This piece joins a hand-set finger to the palm of a small robot's gripper, and stops the finger when it is fully open.

Datum: the finger's pivot axis, which runs front to back, at the hinge's middle plane.

- Palm: its flat end lies 4.0 mm to one side, on the left for one finger and on the right for the other. A cross-shaped axle leaves it sideways, 8.5 mm above the pivot and in the middle plane, with one web upright. The axle is 4.65 mm over its tips with 1.8 mm webs, and its head is 5.7 × 0.65 mm. It must key the knuckle against turning.
- Finger: its hinge plate begins 0.7 mm in front of the middle plane. A friction washer needs a 1.4 mm gap behind it. Across the finger, 4.9 mm below the pivot, is a straight shoulder.
- Hinge pin: its tip is 4.5 mm across and ends 3.9 mm behind the middle plane, with a snap lip 0.7 mm long.
- The finger opens 30°. A child may push its tip, 37 mm from the pivot, with 5 N; the washer takes 0.07 N m of that.
- 40,000 a year.

Two axes at right angles have to meet in a small piece, so I set a barrel above a flat plate. The barrel is 7.6 mm across and 7.8 mm long. Its cross hole grips two tips of the axle by 0.03 mm and clears the others, so it goes on by hand. A 5.8 mm counterbore at each end takes the axle's head whichever way round the knuckle sits.

The plate is 3.2 mm thick and starts 0.7 mm behind the middle plane, which leaves the washer its gap. The pin's 4.45 mm hole ends in a counterbore for the lip.

Below the pivot the plate ends in a square toe at 3.4 mm. Its corner meets the finger's shoulder at 30°. The lever there is only about 1.63 mm, so a 5 N push puts (185 − 70)/1.63 ≈ 71 N on the corner. It may dent, and needs a test.

It is moulded in ABS, with two slides for the cross hole.

The model, in build123d:

```python
"""Knuckle."""

import math
from functools import cache
from build123d import *

THICK = 7.8
HOLE = 4.85
SIDE_HOLE = 4.83  # for a pin's full shank; no hole of the knuckle has this size
GRID_CBORE, GRID_CBORE_DEEP = 5.8, 0.7  # for the axle's head and the pin's lip
DRAFT = 0.6
LAP_GAP = 1.4
HINGE_STEP = 0.4
AXLE_D = 4.65
AXLE_WEB = 1.8
CROSS_GRIP, CROSS_PLAY = 0.03, 0.04  # a cross hole grips two opposite tips of its axle, and clears the other two and the flanks
PALM_DOWN = 17
PIVOT_DOWN = 25.5
KNUCKLE_TOE = 3.4


def lean(depth):
    return abs(depth) * math.tan(math.radians(DRAFT))


def drafted(outline, z0, z1, angle=DRAFT):
    """The outline at z0, narrowing by the draft toward z1."""
    with BuildPart() as p:
        extrude(outline, amount=abs(z1 - z0))
        draft(p.faces().sort_by(Axis.Z)[1:-1], Plane.XY, angle)
        if z1 < z0:
            mirror(about=Plane.XY, mode=Mode.REPLACE)
    return p.part.moved(Location((0, 0, z0)))


def turned(*profile):
    """A round body about Z from (radius, z) corners."""
    with BuildPart() as p:
        with BuildSketch(Plane.XZ):
            Polygon(*profile, align=None)
        revolve(axis=Axis.Z)
    return p.part


def post(d, z0, z1, at=(0, 0)):
    """A round boss or core pin, d across at z0, narrowing by the draft toward z1."""
    return turned((0, z0), (d / 2, z0), (d / 2 - lean(z1 - z0), z1), (0, z1)).moved(Location((*at, 0)))


def disc(d, z0, z1, at=(0, 0)):
    return turned((0, z0), (d / 2, z0), (d / 2, z1), (0, z1)).moved(Location((*at, 0)))


def oblong(wide, high, corner=0, at=(0, 0), angle=0):
    with BuildSketch() as s:
        with Locations(at):
            RectangleRounded(wide, high, corner, angle) if corner else Rectangle(wide, high, angle)
    return s.sketch


def slab(outline, z0, z1):
    with BuildPart() as p:
        extrude(outline, amount=abs(z1 - z0))
    return p.part.moved(Location((0, 0, min(z0, z1))))


def bearing(a, b):
    return math.degrees(math.atan2(b[1] - a[1], b[0] - a[0]))


def between(a, b):
    return ((a[0] + b[0]) / 2, (a[1] + b[1]) / 2)


def stadium(a, b, wide):
    with BuildSketch() as s:
        with Locations(between(a, b)):
            SlotCenterToCenter(math.dist(a, b), wide, bearing(a, b)) if a != b else Circle(wide / 2)
    return s.sketch


def both_ways(outline, thick=THICK, angle=DRAFT):
    """A body that is widest in its middle plane z = 0."""
    with BuildPart() as p:
        add(drafted(outline, 0, thick / 2, angle))
        mirror(about=Plane.XY)
    return p.part


@cache
def side_hole(across=THICK, d=SIDE_HOLE):
    """A hole along Y with a counterbore at each end."""
    half = [(d / 2, across / 2 - GRID_CBORE_DEEP), (GRID_CBORE / 2, across / 2 - GRID_CBORE_DEEP), (GRID_CBORE / 2, across / 2 + 0.1), (0, across / 2 + 0.1)]
    return turned(*[(r, -z) for r, z in reversed(half)], *half).moved(Rotation(90, 0, 0))


@cache
def eye(last, thick=THICK):
    """The same hole along Z, in which the hinge's pin sits fast. With last, it takes the pin's slimmer tip."""
    return side_hole(thick, HOLE - HINGE_STEP if last else SIDE_HOLE).moved(Rotation(-90, 0, 0))


@cache
def cross_socket():
    """The section of a hole that takes a cross axle by hand: it grips the tips along X."""
    with BuildSketch() as s:
        for angle, across in ((0, AXLE_D - CROSS_GRIP), (90, AXLE_D + CROSS_PLAY)):
            with BuildSketch(mode=Mode.PRIVATE) as arm:
                Rectangle(2 * AXLE_D, AXLE_WEB + CROSS_PLAY, rotation=angle)
                Circle(across / 2, mode=Mode.INTERSECT)
            add(arm.sketch)
    return s.sketch


def cross_hole(z0, z1):
    return slab(cross_socket(), z0, z1)


@cache
def make_knuckle():
    """The finger's pivot at the origin, in a lap, with X down and Z to the front; above it a barrel that a cross axle keys on the palm's end. The toe's corners stop the finger."""
    barrel = Plane((PALM_DOWN - PIVOT_DOWN, 0, 0), x_dir=(1, 0, 0), z_dir=(0, 1, 0))
    reach = PIVOT_DOWN - PALM_DOWN
    with BuildPart() as p:
        add(barrel * both_ways(stadium((0, 0), (0, 0), THICK - 0.2)))
        add(drafted(oblong(reach + KNUCKLE_TOE, THICK - 0.1, at=((KNUCKLE_TOE - reach) / 2, 0)), -LAP_GAP / 2, -THICK / 2))
        add(post(THICK - 0.3, -LAP_GAP / 2, -THICK / 2))
        add(drafted(oblong(THICK / 2, THICK - 0.1, at=(THICK / 4 - reach, 0)), -LAP_GAP / 2, 0))
        add(eye(True), mode=Mode.SUBTRACT)
        add(barrel * cross_hole(-THICK, THICK), mode=Mode.SUBTRACT)
        add([barrel * disc(GRID_CBORE, side * THICK / 2, side * (THICK / 2 - GRID_CBORE_DEEP)) for side in (-1, 1)], mode=Mode.SUBTRACT)
    return p.part


result = make_knuckle()
```
